Behind each outlet of a power strip, three spring contacts must be kept in their pockets. This piece does that. Depths are in mm from the outlet's front; x and y from its centre.

- Outlet: back face at 20. Pockets 9 (x) x 5.8 (y) at (-2, 7), (2, 0), (-2, -7). Side walls at x = ±12.9 carry barbs 6 wide and 0.8 high, with square front faces at 9.5.
- Contacts: 0.6 strip. Shoulders at 18.5 deep lie 0.3 to 2.3 from the pole's middle, toward x = 0. The tails pass backwards as a U, 5.5 wide, with the web's back 4.3 on the other side.
- Wires are soldered to the tails from 24.1 deep; solder must stay out of the pockets.
- Next outlet: 33.9 away.
- Load: the plug's push on the contacts, up to 100 N over the three.
- Fitted from behind without tools or screws.
- 270,000 a year.

Solder flows 2.5 behind this cover, so it is moulded in PBT-GF30 V0, which stands that heat better than ABS or PC.

The plate is 32.6 x 25 and 1.6 thick, which leaves 1.3 to the next cover. Three pads of 2 x 5.7 enter the pockets by 1.5 and meet the contacts' shoulders at 18.5. Each tail passes a U slot 1 wide, which gives the 0.6 strip 0.2 on each side. A 0.4 chamfer on the inner face guides it in. The tongue left inside each U closes the way for solder.

Two loops, 1.4 thick and about 13 long, snap over the barbs. They bend by about 0.6, and the last edge to pass the barb is 10.6 from the plate, so the strain is near 1.5 x 1.4 x 0.6 / 10.6² = 1.1 %. PBT-GF30 V0 breaks at about 2 %, which leaves little for a notch. The loops' inner corners at the plate are drawn sharp and are stretched as the loops spread, so they must get a radius of 0.4; the outlet's back edge is rounded by as much and clears it. Their eyes are open to the back, so tapered blades in the mould can form them without side cores.

CAD program (CadQuery, mm):

```python
"""Outlet cover."""

from math import radians, tan
import cadquery as cq

DRAFT, SHUT_OFF, ROOT_R = 0.5, 3, 0.4
WALL = 1.6
SINK = 0.2
LEAD_IN = 0.4                                 # round the slots, on the inner face
SNAP_PLAY = 0.1
POLE_PITCH = 14
EARTH_OFF = 4
BOSS_H = 18
TROUGH = (22.6, 30.6, 6.2, 5.5)
POLES = [(-EARTH_OFF / 2, POLE_PITCH / 2), (EARTH_OFF / 2, 0), (-EARTH_OFF / 2, -POLE_PITCH / 2)]  # line, earth, neutral
FLOOR_T = 1.8                                 # of the outlet's floor, at its back
OUTLET_BACK = SINK + BOSS_H + FLOOR_T
SHROUD_X = TROUGH[0] / 2 + WALL
BARB_AT = 9.5
LOOP_W, LOOP_T, LOOP_BAR, LOOP_EYE = 12.6, 1.4, 2.5, 6.6
LOOP_X, LOOP_CATCH = SHROUD_X + 0.1 + LOOP_T / 2, BARB_AT - SNAP_PLAY
COVER, TAIL_SLOT = (32.6, 25), 1
PAD, PAD_H, PAD_OFF = (2, 5.7), 1.5, 2
STRIP_T = 0.6
STRIP_R = 1.2
WEB_W, LEAF_W, LEAF_RELIEF = 1.9, 4.6, 0.2
WEB_OFF = LEAF_W / 2 + LEAF_RELIEF + STRIP_R + STRIP_T    # from the blade's middle to the web's back
TAIL_EDGE = 0.3


def at(depth):
    return cq.Workplane("XY", origin=(0, 0, depth))


def channel(edge, width):
    """Section of the contact's channel, or of the slot that it passes."""
    radius = STRIP_R + STRIP_T / 2
    web, flange = STRIP_T / 2 - WEB_OFF, WEB_W / 2 + radius
    half = width / 2
    bend_x, bend_y = web + radius, flange - radius
    return (
        cq.Workplane("XY")
        .moveTo(edge, flange + half)
        .hLineTo(bend_x)
        .tangentArcPoint((web - half, bend_y), relative=False)
        .vLineTo(-bend_y)
        .tangentArcPoint((bend_x, -flange - half), relative=False)
        .hLineTo(edge)
        .vLineTo(-flange + half)
        .hLineTo(bend_x)
        .tangentArcPoint((web + half, -bend_y), relative=False)
        .vLineTo(bend_y)
        .tangentArcPoint((bend_x, flange - half), relative=False)
        .hLineTo(edge)
        .close()
    )


def loop_eyes():
    """The eyes of the cover's two loops, open to the back."""
    length = OUTLET_BACK + WALL - LOOP_CATCH
    spread = 2 * length * tan(radians(SHUT_OFF))
    return (
        at(OUTLET_BACK + WALL)
        .pushPoints([(-LOOP_X, 0), (LOOP_X, 0)])
        .rect(LOOP_T + spread, LOOP_EYE + spread)
        .extrude(-length, taper=SHUT_OFF)
    )


cover = at(OUTLET_BACK).rect(*COVER).extrude(WALL).edges("|Z").fillet(4)
loops = (
    at(OUTLET_BACK)
    .pushPoints([(-LOOP_X, 0), (LOOP_X, 0)])
    .rect(LOOP_T, LOOP_W)
    .extrude(LOOP_CATCH - LOOP_BAR - OUTLET_BACK, taper=DRAFT)
)
cover = cover.union(loops).cut(loop_eyes())

# pads enter the pockets and seat the contacts
pads = (
    at(OUTLET_BACK)
    .pushPoints([(x + PAD_OFF if x < 0 else x - PAD_OFF, y) for x, y in POLES])
    .rect(PAD[0] - 2 * ROOT_R, PAD[1] - 2 * ROOT_R)
    .offset2D(ROOT_R)
    .extrude(-PAD_H, taper=5)
)
cover = cover.union(pads)

# slots with funnels centre the tails, and the tongues in them keep solder out of the pockets
slot = channel(TAIL_EDGE + (TAIL_SLOT - STRIP_T) / 2, TAIL_SLOT).extrude(WALL)
for x, y in POLES:
    # each contact has its web on the side away from x = 0
    turned = slot.rotate((0, 0, 0), (0, 0, 1), 0 if x < 0 else 180)
    cover = cover.cut(turned.translate((x, y, OUTLET_BACK)))

# the slots' edges lie between the pads and the loops
cover = (
    cover.edges()
    .filter(
        lambda e: abs(e.Center().z - OUTLET_BACK) < 0.01
        and PAD[0] / 2 + 0.1 < abs(e.Center().x) < TROUGH[0] / 2
    )
    .chamfer(LEAD_IN)
)

result = cover
```
